In a benchtop centrifuge the motor stands upright on three rubber mounts, so that it can sway. This part joins motor and mounts. Angles are seen from above, from the motor's axis.

- Mounts: 30 mm across, level tops with M8 threads, on a 75 mm radius at 90, 210 and 330 degrees.
- Motor: a 116 mm flange, 8 mm thick, rests on this part. It has 5.5 mm holes on a 51.5 mm radius at 30, 150 and 270 degrees. An 88 mm body reaches 30 mm below the flange.
- A technician changes the motor from above and can't reach underneath.
- An accelerometer, 16 mm across with an M5 stud 6 mm long, must sway with the motor.
- Load: about 8 kg with rotor and samples, and 550 W at 4,500 rpm, or 1.2 N m.
- Make 600 a year, for humid room air.

The part has to carry a flange between three mounts and take screws from above only. A flat disc of 6.35 mm S235 does both. It is laser-cut, drilled, tapped and zinc-plated.

The motor's M5 screws go into threads in the plate itself, so there are no nuts to hold underneath. The thickness gives those threads more than one diameter, and it takes the accelerometer's 6 mm stud whole without letting it out below. At 8 kg, strength doesn't decide it.

The middle hole is 89 mm, 0.5 mm clear of the motor's body all round, and leaves 4.5 mm of steel beside the M5 threads. The disc is 190 mm across, so each mount bears on its full face with 5 mm to spare. The mounts' screws pass through plain 9 mm holes.

The accelerometer sits 80 mm from the axis, midway between two mounts and 14 mm clear of the flange.

CAD program (FreeCAD, mm):

```python
"""Motor plate."""

from math import cos, radians, sin
import FreeCAD as App
import Part
from FreeCAD import Vector

Z = Vector(0, 0, 1)
HEAVY = 6.35
CLEAR = {3: 3.4, 4: 4.5, 5: 5.5, 6: 6.6, 8: 9}
MOTOR_D = 88
ISOLATORS = [(75 * cos(radians(a)), 75 * sin(radians(a))) for a in (90, 210, 330)]
MOTOR_SCREWS = [(51.5 * cos(radians(a)), 51.5 * sin(radians(a))) for a in (30, 150, 270)]
SENSOR_AT = (0, -80)


def level(points, z):
    return [Vector(x, y, z) for x, y in points]


def drill(shape, points, way, d, depth):
    return shape.cut([Part.makeCylinder(d / 2, depth, p, way) for p in points])


plate = Part.makeCylinder(190 / 2, HEAVY)
for places, d in (([(0, 0)], MOTOR_D + 1), (ISOLATORS, CLEAR[8]), (MOTOR_SCREWS + [SENSOR_AT], 5)):
    plate = drill(plate, level(places, 0), Z, d, HEAVY)

result = plate
Part.show(result)
```
